A muscle sensor needs contacts that touch the skin and pass a signal of microvolts to its board. Each arm has six, so that's 1,200 a year.

Let z = 0 be the skin face of the plastic case, with +z into it. The contact passes through a 4.25 mm hole. Round the hole, on the skin side, is a groove 6.6 mm across and 0.75 mm deep with an O-ring of 4 mm inside diameter and 1 mm cord, which the contact must squeeze. The board's underside lies at z = 3, on printed bosses of the case, 8.6 mm across, round the holes; it is 1 mm thick and has a 2.2 mm hole on the contact's axis, ringed by the signal pad. Neighbouring contacts are 12 mm apart and mustn't bridge through sweat more than they have to. The skin should meet the contact before the case. It is worn all day under light strap pressure, and taken out for repair now and then.

Sweat and all-day skin contact settle the material: stainless steel 316, polished and passivated. The shape is round about one axis, so it is turned from bar, stem first, and the skin face is finished in a second set-up.

The head is 8 mm across, which covers the 6.6 mm groove and still leaves 4 mm to the next head. It stands 1.3 mm proud of the case, so the skin meets it first, and its rim is bevelled 0.6 mm for comfort. A 4 mm stem fits the O-ring and has 0.25 mm of play in the hole.

The stem ends at z = 3, flush under the board. An M2 × 3 screw through the board draws the contact in and squeezes the O-ring, so that one screw makes contact, fixing and seal. The signal can't rely on the stem's end alone: the stem is only as long as the case is thick there, and a boss printed 0.1 mm too high holds the pad 0.1 mm off the stem. So I ask the board's designer to plate the hole through, still 2.2 mm when finished, and to join it to a 4 mm pad on the upper face too. The screw's head presses on that pad and its thread pulls on the stem, so the screw carries the signal whether or not the stem's end touches. After the board, 2 mm of its thread is left for the stem. I tap 2.6 mm deep and drill 3.3 at full diameter. The drill's point goes another 0.5 mm, which leaves 0.5 mm of solid metal under the skin face and no path for sweat.

The model, in CadQuery:

```python
"""Electrode."""

import cadquery as cq

SENSOR_BOARD_Z = 3
ELECTRODE_D = 8
ELECTRODE_H = 1.3
ELECTRODE_STEM = 4
ELECTRODE_EDGE = 0.6

ELECTRODE_TAP_DEPTH, ELECTRODE_DRILL_DEPTH = 2.6, 3.3

electrode = (
    cq.Workplane("XZ")
    .polyline([
        (0, -ELECTRODE_H),
        (ELECTRODE_D / 2 - ELECTRODE_EDGE, -ELECTRODE_H),
        (ELECTRODE_D / 2, ELECTRODE_EDGE - ELECTRODE_H),
        (ELECTRODE_D / 2, 0),
        (ELECTRODE_STEM / 2, 0),
        (ELECTRODE_STEM / 2, SENSOR_BOARD_Z),
        (0, SENSOR_BOARD_Z),
    ])
    .close()
    .revolve(360, (0, 0), (0, 1))
    .faces(">Z")
    .workplane(origin=(0, 0, SENSOR_BOARD_Z))
    .hole(2, ELECTRODE_TAP_DEPTH)  # tapped M2
    .faces(">Z")
    .workplane(origin=(0, 0, SENSOR_BOARD_Z))
    .hole(1.6, ELECTRODE_DRILL_DEPTH)
)

result = electrode
```
